- Steadies a lift-out battery in its steel well on a mower, and guides it as it is lowered.
- One sits on each of the well's four walls, at the middle of the wall. The battery hangs from a hand and comes down a few millimetres off centre.
- The gap between the battery's side and the wall is 10.5 mm.
- The wall offers a flat 82 mm high. Along it, a latch nut begins 56 mm from the middle.
- Load: 530 N against one wall, from an 18 kg battery in a 3 g jolt.
- Rain, mud, sun, and frost in the shed.
- 1,200 a year.

A block 10 mm thick leaves 0.5 mm on each side of the battery. It drops in freely and can't build up speed before it meets the rubber.

The upper 22 mm slope back to a 1 mm edge. A battery that comes down up to 9 mm off centre meets the slope and slides to the middle instead of landing on a ledge. Below that, 48 mm of full thickness remains. Over a length of 80 mm, 530 N presses with only 0.14 MPa.

The 70 mm height fits the wall's flat, and the ends stay 16 mm short of the latch nut. EPDM stands up to weather and frost. Since the section is the same all along, it is extruded as strip and cut to length, and the plain back is glued to the wall.

CAD program (CadQuery, mm):

```python
"""Pack buffer. Its back lies on z = 0, and its thin upper edge on y = 0."""

import cadquery as cq

BUFFER_L, BUFFER_H, BUFFER_T, BUFFER_LEAD, BUFFER_LAND = 80, 70, 10, 22, 1

BUFFER_SECTION = [(0, 0), (-BUFFER_H, 0), (-BUFFER_H, BUFFER_T), (-BUFFER_LEAD, BUFFER_T), (0, BUFFER_LAND)]

buffer = cq.Workplane("YZ").polyline(BUFFER_SECTION).close().extrude(BUFFER_L / 2, both=True)

result = buffer
```
